- Two of these drive a toy of up to 365 g across the floor; 200,000 a year.
- Datum: the shoulder on the axle, measured outward along it.
- Axle: steel, 2.5 mm up to the shoulder, then a cone 0.3 mm long down to 2.0 mm, with a knurl for the hub; it ends at 6.2 mm. The wheel must turn with it.
- Tyre: a soft ring 5 mm wide, 15.5 mm inside when free. It must measure 20 mm outside when fitted, when it is 2 mm thick.
- A fixed cheek ends 0.1 mm inside the shoulder at one wheel, where it may rub, and 0.4 mm inside it at the other.
- The wheel drops through a floor slot that runs from 0.05 to 6.8 mm.
- Worst load: the toy's whole weight, 3.6 N, with as much grip again at the tread, or 36 mN m.

A fitted tyre 20 mm across and 2 mm thick needs a 16 mm seat. The 15.5 mm ring is stretched on by 3% and holds without cement. A flange 17.4 mm across stops it on the inner side, and the outer side stays open for fitting.

With less than 4 N to carry, polypropylene is enough and cheap. It is injection moulded with a 1.2 mm rim and a 1.3 mm web, so no thick section has to cool.

The bore is 1.92 mm, pressed on the knurled 2 mm axle up to its shoulder, where the bore's flared mouth seats on the cone. The knurl bites into the hub and turns the wheel. The hub's nose is 3.8 mm across and stands in front of the web, so if the axle drifts, only this small face touches the cheek.

The model, in build123d:

```python
"""Drive wheel. z runs outward along the axle, whose shoulder, the brief's datum, is at z = -0.2."""

import math
from build123d import *

GRIP = 0.08  # interference of a hub on its shaft
SHAFT_D = 2.0
LEAD_IN = 0.3
AXLE_Z = 10.0
TYRE_T = 2.0
TYRE_W = 5.0
WHEEL_W = 6.0
WHEEL_NOSE = 0.2
THRUST_R = 1.9


def cut(*solids):
    add(list(solids), mode=Mode.SUBTRACT)


def turned(profile, plane=Plane.XY):
    """A solid of revolution about the plane's z, from corners (r, z)."""
    face = Face(Wire.make_polygon([(r, 0, z) for r, z in profile]))
    return Solid.revolve(face, 360, Axis.Z).moved(plane.location)


def bore(d, z0, z1):
    """A hole along z with a lead-in at z0."""
    way = math.copysign(1, z1 - z0)
    return turned([(0, z0), (d / 2 + 0.25, z0), (d / 2, z0 + way * LEAD_IN), (d / 2, z1), (0, z1)])


r = AXLE_Z - TYRE_T
with BuildPart() as wheel:
    with BuildSketch(Plane.XZ):
        rim = [(r + 0.7, 0.2), (r + 0.7, WHEEL_W - TYRE_W), (r, WHEEL_W - TYRE_W), (r - 0.05, WHEEL_W), (r - 1.2, WHEEL_W), (r - 1.3, 1.5)]
        Polygon((0, -WHEEL_NOSE), (THRUST_R, -WHEEL_NOSE), (2.4, 0.2), *rim, (2.4, 1.5), (2.3, WHEEL_W), (0, WHEEL_W), align=None)
    revolve(axis=Axis.Z)
    cut(bore(SHAFT_D - GRIP, -WHEEL_NOSE, WHEEL_W))

result = wheel.part
```
